When a robot vacuum's fan stops, dirt must not fall back out of the dust bin through its inlet. Something has to close the inlet by itself and open when the air flows. The datum is the middle of the inlet.

- Inlet: 77 × 21 mm, corner radius 4 mm, in a flat wall of polycarbonate that goes on for at least 10 mm all round.
- The wall leans 35° from upright, and its inner face looks upward.
- Air flows into the bin; the fan can pull up to 5 kPa, but holding the inlet open should cost no more than 0.1 kPa.
- Hair, crumbs and fine dust pass at every run. The owner rinses the bin now and then.
- No motor and no hinge parts to collect hair.
- 50,000 a year.

A leaning wall lets gravity close the inlet: a sheet fixed along its upper edge falls back onto the opening. I cut it from polyester film, which springs back after many bends and doesn't mind water. A steel-rule die cuts it in one stroke.

The film is 0.1 mm thick. At a modulus of 4 GPa its 82 mm width has a bending stiffness of 27 N mm². The air presses on it from 1 to 22 mm below the bend. To turn the free edge by 55°, or 0.96 rad, that takes 6 × 27 × 0.96 / (22³ − 1³) = 0.015 N per millimetre of height. Over the inlet's 77 mm width that is roughly 190 Pa, nearly twice the 0.1 kPa allowed. So the flap as drawn is too stiff: before it is made, the film must come down to 0.075 mm, which is 0.42 times as stiff and costs about 80 Pa. Film of 0.2 mm would be eight times as stiff as that of 0.1 mm and cost about 1.5 kPa.

The sheet is 82 × 28.5 mm. It covers the wall by 2.5 mm at each side and 2 mm below, enough to hold dirt back. Above the inlet a band 4.5 mm high is glued to the wall. The film bends just under this band, 1 mm above the opening. Corners of 3 mm radius don't lift or catch hair.

The model, in build123d:

```python
"""Inlet flap. Lies inside on the bin's sloping inlet and keeps the dirt in, until the fan's air lifts it."""

from build123d import *

DRAFT = 1


def rect(x0, x1, y0, y1, r=0):
    with BuildSketch() as sketch:
        with Locations(((x0 + x1) / 2, (y0 + y1) / 2)):
            RectangleRounded(abs(x1 - x0), abs(y1 - y0), r) if r else Rectangle(abs(x1 - x0), abs(y1 - y0))
    return sketch.sketch


def pad(profile, z0, z1, draft=DRAFT, on=Plane.XY, mode=Mode.ADD):
    """Extrudes a sketch from z0 to z1; its walls lean in by the draft as they go."""
    solid = extrude(profile, abs(z1 - z0), dir=(0, 0, 1), taper=draft, mode=Mode.PRIVATE)
    solid = on.offset(z0).location * (solid if (solid.center().Z > 0) == (z1 > z0) else solid.mirror(Plane.XY))
    return solid if mode == Mode.PRIVATE else add(solid, mode=mode)


VALVE_T = 0.1
INLET_FLAP = (-41, 41, -12.5, 16, 3)

with BuildPart() as flap:
    pad(rect(*INLET_FLAP), 0, VALVE_T, 0)

result = flap.part
```
